A wheel motor's fixed axle, 16 mm across with a flat 6.5 mm below its centre, lies in a saddle in an aluminium leg 42 wide and 28 thick, and this part closes the saddle from below so that 9 N m of drive torque cannot turn the axle. The leg ends 0.3 mm above the flat and has four M5 threads, 16 apart along the axle and 29 across it; the inner pair also holds a 3 mm leaf spring and a 1 mm shim against this part's underside. It moves up with the wheel into a floor opening 50 mm wide, works indoors close to the floor, and is needed 3,000 times a year.

The clamp must press on the flat alone, so the cap is a plain stiff bar across it.

- **Material and process:** mild steel S235, laser-cut, its holes drilled in a jig, tumbled and zinc-plated.
- **Torque:** the flat is 9.3 wide. At 9 N m its edge lifts with 9 / 0.0047 = 1.9 kN; four M5 at 5 kN hold it with 20 kN.
- **Thickness 10:** the screws bend the cap over the flat with 10 kN × 12.2 mm = 122 N m. On a section 34 × 10 that is 215 MPa, under the steel's 235. At 8 mm it would be 335, and the cap would yield. It bends by only about 0.02 mm, so the 0.3 gap stays open and the axle takes the whole force.
- **Outline:** 34 × 47 leaves 9 mm from each hole's centre to the edge and passes the opening with 1.5 mm at each side.

The part in build123d (millimetres):

```python
"""Axle cap."""

from build123d import *

CLEAR = {3: 3.4, 4: 4.5, 5: 5.5}  # clearance holes, ISO 273 medium
CAP_PITCH = (16, 29)
CAP_EDGE = 9
CAP_T = 10
CAP_CORNER = 4
CAP_L, CAP_W = (pitch + 2 * CAP_EDGE for pitch in CAP_PITCH)


def grid(pitch_x, pitch_y, centre=(0, 0)):
    return [(centre[0] + i * pitch_x / 2, centre[1] + j * pitch_y / 2) for j in (-1, 1) for i in (-1, 1)]


def pierce(*patterns):
    """Cuts round holes from the open sketch. Each pattern is (points, diameter); a tapped hole has its thread's size."""
    for points, diameter in patterns:
        with Locations(*points):
            Circle(diameter / 2, mode=Mode.SUBTRACT)


with BuildPart() as cap:
    with BuildSketch():
        RectangleRounded(CAP_L, CAP_W, CAP_CORNER)
        pierce((grid(*CAP_PITCH), CLEAR[5]))
    extrude(amount=CAP_T)

result = cap.part
```
